A drone's battery lies lengthwise on a 4 mm tray and must not slide forward in a nose-down landing. The pack weighs 175 g, is 32 wide and 24 mm high, and rests 1.5 mm above the tray. Allow 30 N against the stop.

Measure forward from the pack's front face. A foam pad, 26 x 18 mm and 1 mm thick, goes between pack and stop; its centre is 11.5 mm above the tray. The tray has two 3.2 mm holes, 4.7 mm ahead of the datum and 6 mm to each side of the middle. Two posts leave 30.4 mm between them. A camera's back may come to 9 mm when it tilts. One per aircraft, 100 in a year.

I use a plain block, 29 mm wide, 7.4 mm deep and 22 mm high. It passes between the posts, backs the whole foam pad and ends 8.4 mm ahead of the pack, just short of the tilted camera.

The 30 N acts 11.5 mm above the tray and tries to tip the block over its front edge. The screws sit 3.7 mm behind that edge, so they share 30 x 11.5 / 3.7 = 93 N, or 47 N each. Thread-forming 2.9 mm screws, 9 mm deep in nylon, hold that without inserts.

For 100 small blocks a mould makes no sense, so they are printed in PA12 with the 2.3 mm pilot holes in place, 11 mm deep. The holes are countersunk to lead the screws in. The top edges are rounded by 0.8 mm, since the pack is lifted in and out beside them.

The model, in OpenSCAD:

```openscad
// Front stop. The origin lies on the tray's top, midway between the two screws,
// 4.7 mm ahead of the pack's front face; z is up.

$fn = 96;

m3_hole = 3.2;
tapping_pilot = 2.3;
front_stop = [29, 7.4, 22];
stop_screw_x = 6;
stop_thread = 11;
corner_r = 1;
top_r = 0.8;
eps = 0.01;

// Upright corner post with a rounded top edge
module corner_post() {
    rotate_extrude()
        polygon(concat(
            [[0, 0], [corner_r, 0]],
            [for (i = [0 : 24])
                let (a = i * 90 / 24)
                [corner_r - top_r + top_r * cos(a),
                 front_stop[2] - top_r + top_r * sin(a)]],
            [[0, front_stop[2]]]
        ));
}

module body() {
    hull()
        for (x = [-1, 1], y = [-1, 1])
            translate([x * (front_stop[0] / 2 - corner_r),
                       y * (front_stop[1] / 2 - corner_r), 0])
                corner_post();
}

// Blind pilot hole from below, with a 90 degree countersink
module screw_hole() {
    translate([0, 0, -eps]) {
        cylinder(d = tapping_pilot, h = stop_thread + eps);
        cylinder(r1 = m3_hole / 2 + eps, r2 = 0, h = m3_hole / 2 + eps);
    }
}

difference() {
    body();
    for (x = [-stop_screw_x, stop_screw_x])
        translate([x, 0, 0])
            screw_hole();
}
```
